A hinged door closes the battery well in the foot of a surgical saw, and the saw stands on it. The datum is the ground under the middle of the foot; x runs rearwards.

- Foot: flat rim at height 9.5, 68 mm across, round a 51 mm well. On one side a 6 mm keyway for the battery's fin cuts into the rim, out to 27.5 mm from the middle, and the seal must lie outside it. Seal: a 55 x 2.5 O-ring.
- Hinge: a lug on the foot, 8 mm wide, with a 2.6 mm hole at x = 38.7, height 4.5. Its pin is an M2.5 x 16 cap screw, whose head is sunk in the door on one side of the lug and whose thread holds in the door on the other. The door must open at least 110 degrees.
- Latch: a knob on the foot's front face, at x = -35.7, draws a 2.5 mm pin upwards. The pin belongs to the door, at height 5.6, and stands out 3.8 mm.
- Battery: its underside is at 4.7, with a foam pad 30 mm across and 4 thick that needs squeezing by about a third.

The saw may be steamed shut at 134 °C, but only with the battery out: 1 bar outwards, then 2 bar inwards, then 1.4 bar outwards in the drying vacuum, while the air inside is still hot. Gloved hands work it. 2,000 a year.

Steam sets the loads. The drying vacuum pushes the door open hardest, as the air inside has gone from 1 bar at 20 °C to 1.4 bar at 134 °C: 0.14 MPa over about 59 mm diameter, or about 380 N, which the hinge and the latch pin share. Before that, the steam's 0.2 MPa bends the floor. At 2 mm thick and 52 across, it sees about 42 MPa even if its edge is free to tilt.

So the door is a shallow dish, milled from 6061-T6. With the floor's top at 2 mm, the pad has 2.7 mm of room and is squeezed by 32%.

The O-ring lies in a groove 1.9 mm deep, which squeezes it by 24% when the door meets the rim. The groove's inner wall is 56.2 mm across. The ring is stretched onto it and stays there when the door hangs open.

At the front a tab 39 mm wide holds the latch pin in a hole 7.4 mm deep. At the rear two ears straddle the lug with 0.4 mm of play. They are rounded to 4 mm about the hinge, 1 mm short of the rim's face, so they turn freely.

The model, in FreeCAD:

```python
"""Door."""

import FreeCAD as App
import Part
from FreeCAD import Vector

BASE_D, RIM_Z = 68, 9.5
BOSS_X = -35.7
BOSS_W = 39
HINGE_X = 38.7
HINGE_Z = 4.5
HINGE_R = 4
HINGE_HOLE = 2.6
LUG_W = 8
WELL_D = 51
TAB_Z, EARS_W, EAR_GAP, EAR_ROOT, DOOR_R, DOOR_EDGE, HINGE_SEAT = 3.3, 19, LUG_W + 0.4, 33, 2.2, 0.5, (4.8, 2.5)
DOOR_WELL = WELL_D + 1
DOOR_FLOOR = 2
DOOR_GROOVE = (56.2, 62.8, 1.9)
DOOR_PIN = (2.5, 10)
DOOR_PIN_HOLE_L = 7.4
DOOR_PIN_Z = 5.6

X, Y, Z = Vector(1, 0, 0), Vector(0, 1, 0), Vector(0, 0, 1)


def door_outline():
    boss = Part.makeBox(-BOSS_X, BOSS_W, RIM_Z, Vector(BOSS_X, -BOSS_W / 2, 0))
    ears = Part.makeBox(HINGE_X + HINGE_R, EARS_W, RIM_Z, Vector(0, -EARS_W / 2, 0))
    gap = Part.makeBox(BASE_D, EAR_GAP, RIM_Z, Vector(EAR_ROOT, -EAR_GAP / 2, 0))
    outline = Part.makeCylinder(BASE_D / 2, RIM_Z).multiFuse([boss, ears]).cut(gap).removeSplitter()
    corners = [
        e for e in outline.Edges
        if e.BoundBox.ZLength > RIM_Z / 2 and BOSS_X + 1 < e.CenterOfMass.x < HINGE_X
    ]
    return outline.makeFillet(DOOR_R, corners)


# side view of the latch tab and the ears
tab = Part.makeBox(-BOSS_X, 2 * BASE_D, RIM_Z - TAB_Z, Vector(BOSS_X, -BASE_D, TAB_Z))
ears = Part.makeBox(10, 2 * BASE_D, 2 * HINGE_R, Vector(HINGE_X - 10, -BASE_D, HINGE_Z - HINGE_R)).fuse(
    Part.makeCylinder(HINGE_R, 2 * BASE_D, Vector(HINGE_X, -BASE_D, HINGE_Z), Y)
)
disc = Part.makeCylinder(BASE_D / 2, RIM_Z)
disc = disc.makeChamfer(DOOR_EDGE, [e for e in disc.Edges if e.BoundBox.ZMax < RIM_Z / 2])
sides = disc.multiFuse([tab, ears]).removeSplitter()

well = Part.makeCylinder(DOOR_WELL / 2, RIM_Z, Vector(0, 0, DOOR_FLOOR))

# the O-ring is stretched onto the inner wall
groove_base = Vector(0, 0, RIM_Z - DOOR_GROOVE[2])
groove = Part.makeCylinder(DOOR_GROOVE[1] / 2, 2, groove_base).cut(
    Part.makeCylinder(DOOR_GROOVE[0] / 2, 2, groove_base)
)

hinge = Vector(HINGE_X, -EARS_W / 2, HINGE_Z)
hinge_hole = Part.makeCylinder(2.5 / 2, EARS_W, hinge, Y).multiFuse([
    Part.makeCylinder(HINGE_HOLE / 2, EARS_W / 2, hinge, Y),
    Part.makeCylinder(HINGE_SEAT[0] / 2, HINGE_SEAT[1], hinge, Y),
])

pin_hole = Part.makeCylinder(DOOR_PIN[0] / 2, DOOR_PIN_HOLE_L, Vector(BOSS_X, 0, DOOR_PIN_Z), X)

result = door_outline().common(sides).cut(well).cut(groove).cut(hinge_hole).cut(pin_hole).removeSplitter()
Part.show(result)
```
